Users stand in front of a washing head with rows of thin steel tubes. They need to see the tubes, be kept from brushing against their upper ends, and have something to lift the head by when the power is off. That lift takes 18 N.

The guard fixes to a plastic plate. Datum is the plate's underside and the middle of the tube grid. The plate is 168 mm wide, its front face lies at y -81, its corners have 2.5 mm radius, and it reaches from z 0 to 15, with a lid above it to z 21. Its front face has M3 threads, 7 mm deep, at x ±61, z 12 and x ±51, z 7. A second plate hangs below it to z -15, with its front face at y -51. The tubes end at z -26.5 and z -38.

The head moves down into an opening, so stay within x ±87 and above z -25. When it is fully down, the carriage for the microplates stands in front of it, with its rear edge at y -87. Wash liquid splashes, and the guard is wiped daily. We build 500 a year.

Seeing the tubes and lifting by the guard call for something clear and tough: 2 mm polycarbonate sheet, cut flat and bent hot along two lines.

It is a U that wraps the front of the plate. Inside it measures 168.6 mm, which leaves 0.3 mm of play on each side of the plate, and the 2 mm inner bends clear the plate's 2.5 mm corners. Outside it is 172.6 mm wide, 0.7 mm inside the limit on each side. Hot bending holds about ±0.5 mm, and a guard that comes out narrower than the plate won't seat on its front face: made to 168 mm, it could be 0.5 mm too narrow, while this one is still 168.1 mm at its narrowest. At its widest it is 173.1 mm outside, still 0.45 mm inside the limit on each side. The sides run back 60 mm and stiffen the free lower edge where fingers pull. Cut polycarbonate is sharp, and square edges could cut those fingers, so the whole cut outline is rounded by 0.5 mm.

In height it goes from z 17, 2 mm up the lid's edge so that splashes don't meet an open joint, down to z -18. That covers the second plate and 3 mm below it, and leaves the tube tips free.

Four 3.4 mm holes match the threads. M3 x 8 button heads, 1.65 mm high, end at y -84.65, 2.35 mm short of the carriage. Shared between the screws, the 18 N lift is 4.5 N each.

The model, in FreeCAD:

```python
"""Probe guard."""

import math
import FreeCAD as App
import Part
from FreeCAD import Vector

HEAD_W = 168
HEAD_FRONT = -81
ASPIRATE_T = 15
GUARD_T, GUARD_DROP, GUARD_RETURN = 2, 18, 60
GUARD_PLAY, GUARD_EDGE_R = 0.3, 0.5  # play on each side of the plate, since hot bending holds 0.5 on the width; round of the cut edges
GUARD_SCREWS = ((-61, 12), (61, 12), (-51, 7), (51, 7))
CLEAR = {3: 3.4, 4: 4.5, 5: 5.5}


def u_line(x, front, rear, z, r):
    """Edges of a U that is open to the rear, from its left end to its right end, with corners of radius r."""
    k = r * (1 - math.cos(math.radians(45)))
    return [
        Part.LineSegment(Vector(-x, rear, z), Vector(-x, front + r, z)).toShape(),
        Part.Arc(Vector(-x, front + r, z), Vector(-x + k, front + k, z), Vector(-x + r, front, z)).toShape(),
        Part.LineSegment(Vector(-x + r, front, z), Vector(x - r, front, z)).toShape(),
        Part.Arc(Vector(x - r, front, z), Vector(x - k, front + k, z), Vector(x, front + r, z)).toShape(),
        Part.LineSegment(Vector(x, front + r, z), Vector(x, rear, z)).toShape(),
    ]


def bent(x, front, rear, z, t):
    """Section of a sheet bent to a U, with bends of one thickness' radius."""
    outside = u_line(x, front, rear, z, 2 * t)
    inside = u_line(x - t, front + t, rear, z, t)
    right_end = Part.LineSegment(Vector(x, rear, z), Vector(x - t, rear, z)).toShape()
    left_end = Part.LineSegment(Vector(-x + t, rear, z), Vector(-x, rear, z)).toShape()
    return Part.Face(Part.Wire([*outside, right_end, *inside[::-1], left_end]))


x, front = HEAD_W / 2 + GUARD_PLAY + GUARD_T, HEAD_FRONT - GUARD_T
rear = front + GUARD_RETURN
bottom, top = -GUARD_DROP, ASPIRATE_T + 2

guard = bent(x, front, rear, bottom, GUARD_T).extrude(Vector(0, 0, top - bottom))

levels = [e for e in guard.Edges if min(abs(e.CenterOfMass.z - bottom), abs(e.CenterOfMass.z - top)) < 0.01]
rear_ends = [e for e in guard.Edges if abs(e.CenterOfMass.y - rear) < 0.01 and abs(e.CenterOfMass.z - (bottom + top) / 2) < 0.01]
guard = guard.makeFillet(GUARD_EDGE_R, levels + rear_ends)  # the whole cut outline, since fingers lift by it

for screw_x, screw_z in GUARD_SCREWS:
    guard = guard.cut(Part.makeCylinder(CLEAR[3] / 2, GUARD_T, Vector(screw_x, front, screw_z), Vector(0, 1, 0)))

result = guard
Part.show(result)
```
